Wanted: a carrier for the encoder reader of a small robot joint, 1,500 a year. The reader is a ring-shaped board of 39 mm, held by two M2 screws on a 17 mm radius at 25° and 265°. It must lie 2 mm above the datum, which is the top of the 0.5 mm shims on three spacers. These stand on a 23 mm radius at 60°, 180° and 300°, and have M2.5 threads.

Two magnet rings, the larger 24 mm across, turn on the axis and rise 1.5 mm above the datum. A brake coil of 40 mm sits 1 mm below it, and its field must not disturb the reading. Leads rise at 207° (a 4 mm sleeve) and at 147° (two wires 4 mm apart), about 23 mm out. Four screws with 4.5 mm heads, on a 27.4 mm radius at 45° and every 90° from there, are driven from above afterwards. Other wires pass beyond 25 mm at 0°.

The coil's field decides the material. Aluminium would hold the reader just as well but let the field through; mild steel leads it aside. DC01 sheet of 2 mm gives the reader's height directly, and its top comes 0.5 mm above the magnet rings. Thinner or thicker shims under the plate can correct that gap.

The outline is flat, so laser cutting makes everything except the two M2 threads. The disc is 55 mm across. Its 26 mm window leaves the turning rings 1 mm all round.

The rest of the outline is passages. A 6 mm notch takes the sleeve and an 8 mm one the two wires; both are open to the edge, so the plate can be lifted off without unthreading anything. Four shallow notches, 5.3 mm wide, let the long screws past. A straight edge 23 mm from the axis leaves the wires at 0° their room.

The model, in FreeCAD:

```python
"""Small brake plate."""

import FreeCAD as App
import Part
from FreeCAD import Vector
from math import cos, radians, sin

GAP = 0.5  # added to a notch's width, so that a screw's head passes
SINK = {2: 4.1, 2.5: 4.8, 3: 5.8, 4: 7.5, 5: 9.5, 6: 10.5, 8: 17}  # counterbores
LONG_ANGLES = [45 + 90 * k for k in range(4)]  # four long screws hold the motor on the gear
READER_ANGLES, READER_M = (25, 265), 2
TAILS_ANGLE = 147
LEADS_ANGLE = 207

leads_r, guard_d = 23.2, 4
shield_pcd, shield_m = 54.8, 2.5
post_angles, post_r, post_m = (60, 180, 300), 23, 2.5
plate_d, window_d, reader_r = 55, 26, 17
board_flat = 23

TAILS_APART = 4
PLATE_T = 2


def polar(r, angle, z=0):
    return Vector(r * cos(radians(angle)), r * sin(radians(angle)), z)


def circle_of(pcd, angles, z=0):
    """Places on a bolt circle."""
    return [polar(pcd / 2, a, z) for a in angles]


def drills(places, d, depth):
    return [Part.makeCylinder(d / 2, depth, p) for p in places]


def notch(angle, radius, width):
    """A round-ended slot from that radius outward."""
    h = width / 2
    a, b = Vector(radius, h, 0), Vector(radius, -h, 0)
    c, d = Vector(radius + 20, -h, 0), Vector(radius + 20, h, 0)
    slot = Part.Wire([
        Part.Arc(a, Vector(radius - h, 0, 0), b).toShape(),
        Part.LineSegment(b, c).toShape(),
        Part.LineSegment(c, d).toShape(),
        Part.LineSegment(d, a).toShape(),
    ])
    solid = Part.Face(slot).extrude(Vector(0, 0, PLATE_T))
    solid.rotate(Vector(0, 0, 0), Vector(0, 0, 1), angle)
    return solid


def deck(outside, bore):
    """A disc with its window, a flat at 0°, open notches for the leads, and holes over the three spacers. This size has no pillar notches."""
    disc = Part.makeCylinder(outside / 2, PLATE_T)
    beyond_flat = Part.makeBox(outside, 2 * outside, PLATE_T, Vector(board_flat, -outside, 0))
    return disc.cut([
        beyond_flat,
        Part.makeCylinder(bore / 2, PLATE_T),
        notch(LEADS_ANGLE, leads_r - 0.5, guard_d + 2),
        notch(TAILS_ANGLE, leads_r - 0.5, 2 * TAILS_APART),
    ] + drills(circle_of(2 * post_r, post_angles), post_m + 0.2, PLATE_T))


def brake_plate():
    """It carries the encoder's reader and screens it from the brake's coil; no braking force goes through it. Notched for the long screws."""
    blank = deck(plate_d, window_d)
    return blank.cut([notch(angle, shield_pcd / 2, SINK[shield_m] + GAP) for angle in LONG_ANGLES])


plate = brake_plate()
plate = plate.cut(drills(circle_of(2 * reader_r, READER_ANGLES), READER_M, PLATE_T))

result = plate.removeSplitter()
Part.show(result)
```
